This carriage moves a microplate under fixed tips; 500 a year. At home, x is from the instrument's middle, y back from midway between the rails, z from their axes.

- Rails: 5 mm, y ±41.5; bushes 7 x 5 mm. Blocks at x ±143 must stop it at -142 and +11 mm of travel; what overhangs passes over them, at z 3.5, or z -3.2 within y ±34.
- Drive: 5 mm rack on y 0, clamped beyond x 112; 12.5 N. The 30.4 mm pinion at (-60, 16.1) passes beneath, its shaft up to z 3.
- Plate adapter: rests at z 7, x -7 to 113; two lugs reach left to x -11, at y ±30 to ±36; lock screw M3 at (-10.3, -49.5).
- Shift bar: 7.9 x 4.1 mm, on y 51, z 0; M3 shoulder screws at x 38 and 83; M3 ball plunger behind, x 60.5.
- Row slide: lies on z 7 behind the adapter, on the same shoulder screws, and shifts it 2.25 mm forward or back; its tongue, x 22 to 92, z 4.3 to 7, reaches forward under the adapter to y 8.
- Trough: 16 mm wide, x -22, floor z 10.5, drawn forward; M4 ball plunger from the left, y 38, z 13.
- Side stop: M3 at (138, 17) and (138, 29.5).
- Home sensor: slot at x 131, z 6, y 60 to 68.
- Spill floor: z -11.5; ethanol.

So many parts have to line up on the carriage that it is one piece, milled from 6061-T6 and anodised against ethanol and spills.

The four bushes sit at its outer ends, 129 mm apart over all, on rails 83 mm apart. The rack is clamped midway between the rails, so its push hardly twists the carriage. Bush and rack seats are drilled from the outer faces.

The left stop face stands at x -1 and the tail at x 132. They meet the blocks after exactly 142 and 11 mm.

Deep members reach down to z -5, 6.5 mm above the spill floor. Where the pinion passes, nothing reaches below z 4, 1 mm over its shaft. A window 100 mm long takes out weight between the members.

The trough's bed leaves 0.4 mm of play, which its plunger takes up to the right. A thin flag reaches back to y 66, 6 mm into the home sensor. Inside corners are round, for the cutter.

The part in CadQuery (millimetres):

```python
"""Carrier."""

import cadquery as cq

RAIL_D = 5
RAIL_Y = (-41.5, 41.5)
CARRIER_X, CARRIER_TAIL, CARRIER_Y, WINDOW_X = (-1, 128), 132, (-47, 58), (12, 112)
UNDER, BRIDGE, CARRIER_TOP, SEAT = -5, 4, 7, 10
NEST_X = -9
NEST_W = 86.2
ADAPTER_Y = (-55.5, NEST_W / 2)
NEST_WALL = 2
SIDE_LUGS = [(-36, -30), (30, 36)]
LOCK_AT = (-10.3, -49.5, SEAT - 0.3)
LOCK_W = 6
SIDE_STOP_SCREWS = [(138, 17), (138, 29.5)]
STOP_END = 144
BAR_Y = 51
BAR_W = 8
BAR_Z = 0
GUIDE_PINS = (38, 83)
BAR_DETENT = 60.5
BAR_DETENT_Z = 2
FLAG_X = (CARRIER_TAIL - 13, CARRIER_TAIL)
FLAG_END = 66
TROUGH_X = -22
TROUGH_W = 16
TROUGH_Y = (-87, 43)
TROUGH_Z = 10.5
BED_TOP = 16.5
SNAP_Y = 38
SNAP_Z = 13
BUSH_D = 7
RACK_SCREW_X = 123
PLUNGER, BAR_PLUNGER = dict(d=4, length=9, ball=2.5, stroke=0.8), dict(d=3, length=7, ball=1.5, stroke=0.4)


def block(x, y, z, radius=0):
    """A block from x[0] to x[1], from y[0] to y[1] and from z[0] to z[1], its upright edges rounded."""
    body = cq.Workplane("XY").box(x[1] - x[0], y[1] - y[0], z[1] - z[0], centered=False)
    if radius:
        body = body.edges("|Z").fillet(radius)
    return body.translate((x[0], y[0], z[0]))


def fillet_corners(body, radius, *points):
    """Fillets the upright edges that stand at the points."""
    def chosen(edge):
        c = edge.Center()
        return any(abs(c.x - x) < 0.01 and abs(c.y - y) < 0.01 for x, y in points)

    return body.edges("|Z").filter(chosen).fillet(radius)


(left, right), (front, rear), lug, rib = CARRIER_X, CARRIER_Y, 36, (32.5, 37.5)
trough = TROUGH_X - TROUGH_W / 2 - 0.35, TROUGH_X + TROUGH_W / 2 + 0.05  # the plunger keeps the trough to the right
seat_x, seat_y = (trough[0] - 2.5, NEST_X), (ADAPTER_Y[0], TROUGH_Y[1] + 3)
boss_x, boss_y = (BAR_DETENT - 4, BAR_DETENT + 4), BAR_Y + BAR_W / 2 + BAR_PLUNGER["length"]
lock_x, lock_y, lock_z = LOCK_AT

seat_z = (BRIDGE, BED_TOP)
seat = block(seat_x, seat_y, seat_z).union(
    block((trough[0] - PLUNGER["length"], seat_x[0]), (SNAP_Y - 4.5, seat_y[1]), seat_z)  # holds the trough's plunger
)
seat = fillet_corners(seat, 3.2, (seat_x[0], SNAP_Y - 4.5))

full = (UNDER, CARRIER_TOP)
carrier = (
    block(CARRIER_X, CARRIER_Y, full)
    .union(block((right, CARRIER_TAIL), (45, rear), full))
    .union(block((right, STOP_END), (10, 33.5), full))
    .union(block((NEST_X, left), (front, seat_y[1]), full))
    .union(block((NEST_X, lock_x + LOCK_W / 2), (seat_y[0], front), full))
    .union(block(boss_x, (rear, boss_y), full))  # holds the shift bar's plunger
)
carrier = fillet_corners(
    carrier, 3.2,
    (right, 45), (right, 33.5), (right, 10), (lock_x + LOCK_W / 2, front), (left, seat_y[1]),
    *[(x, rear) for x in boss_x],
)
carrier = (
    carrier
    .cut(block(WINDOW_X, (-lug, rib[0]), full, 3.2))
    .cut(block(WINDOW_X, (rib[1], 45.2), full, 3.2))  # the rib between them backs the row slide's tongue
)

# lugs and members; the pinion passes between the left ones
below = (UNDER, BRIDGE)
carrier = (
    carrier
    .cut(block((-50, left), (-70, 70), below))
    .cut(block((-50, WINDOW_X[1] - 4), (-lug, rib[0]), below))
    .cut(block(WINDOW_X, (-70, 0), below))
)

# the side stop's lug passes over the end block
carrier = carrier.cut(block((right, STOP_END), (0, 38), (UNDER, UNDER + 7.5)))

# breaks the home sensor's beam
flag_z = (CARRIER_TOP - 2, CARRIER_TOP)
flag = block(FLAG_X, (rear, FLAG_END), flag_z).union(block((FLAG_X[0] - 4, FLAG_X[1]), (rear - 1, rear), flag_z))
carrier = carrier.union(fillet_corners(flag, 3.2, (FLAG_X[0], rear)))

carrier = carrier.union(seat)

# bed of the priming trough
bed_z = (TROUGH_Z, TROUGH_Z + 10)
carrier = (
    carrier
    .cut(block(trough, (-70, TROUGH_Y[1]), bed_z, 2.2))
    .cut(block((-50, TROUGH_X), (-36, 24), bed_z))
)

# seat of the adapter's lock, whose walls stop it open and shut
carrier = carrier.union(
    block((NEST_X, lock_x + LOCK_W / 2), (seat_y[0], SIDE_LUGS[0][0] - 5), (BRIDGE, lock_z))
)
for z, x, y in (
    (lock_z, lock_x - LOCK_W / 2, lock_y + LOCK_W / 2),
    (TROUGH_Z, TROUGH_X, lock_y + LOCK_W / 2 + 0.8),
):
    carrier = carrier.cut(block((x, left), (-70, y), (z, z + 10), 2.2))

# lead-in
carrier = carrier.faces(">Z").edges("|Y").edges(">X").chamfer(1)

# room for the adapter's lugs
for y in SIDE_LUGS:
    carrier = carrier.cut(
        block((NEST_X - NEST_WALL - 0.3, left), (y[0] - 5, y[1] + 5), (CARRIER_TOP, CARRIER_TOP + 10), 2.2)
    )

# and for the row slide's tongue
carrier = carrier.cut(
    block((WINDOW_X[0] + 3.2, WINDOW_X[1] - 3.2), (rib[0] - 5, BAR_Y), (BRIDGE, BRIDGE + CARRIER_TOP))
)
carrier = carrier.cut(
    block((left - 5, CARRIER_TAIL), (BAR_Y - BAR_W / 2, BAR_Y + BAR_W / 2), (BAR_Z, BAR_Z + CARRIER_TOP))
)

# holes
for x, depth in ((left - 3, 24), (right + 3, -24)):
    carrier = carrier.cut(
        cq.Workplane("YZ", origin=(x, 0, 0)).pushPoints([(y, 0) for y in RAIL_Y]).circle(BUSH_D / 2).extrude(depth)
    )
carrier = (
    carrier
    .cut(cq.Workplane("YZ", origin=(right, 0, 0)).circle(RAIL_D / 2).extrude(WINDOW_X[1] - right))
    .cut(cq.Workplane("YZ", origin=(trough[0], SNAP_Y, SNAP_Z)).circle(PLUNGER["d"] / 2).extrude(-PLUNGER["length"]))
    .cut(
        cq.Workplane("XZ", origin=(BAR_DETENT, boss_y, BAR_DETENT_Z))
        .circle(BAR_PLUNGER["d"] / 2)
        .extrude(BAR_PLUNGER["length"])
    )
    .cut(
        cq.Workplane("XY", origin=(0, 0, CARRIER_TOP))
        .pushPoints(SIDE_STOP_SCREWS + [(x, BAR_Y) for x in GUIDE_PINS])
        .circle(3 / 2)
        .extrude(UNDER - CARRIER_TOP)
    )
)
for place in ((RACK_SCREW_X, 0, CARRIER_TOP), LOCK_AT):
    carrier = carrier.cut(cq.Workplane("XY", origin=place).circle(3 / 2).extrude(-CARRIER_TOP))

result = carrier
```
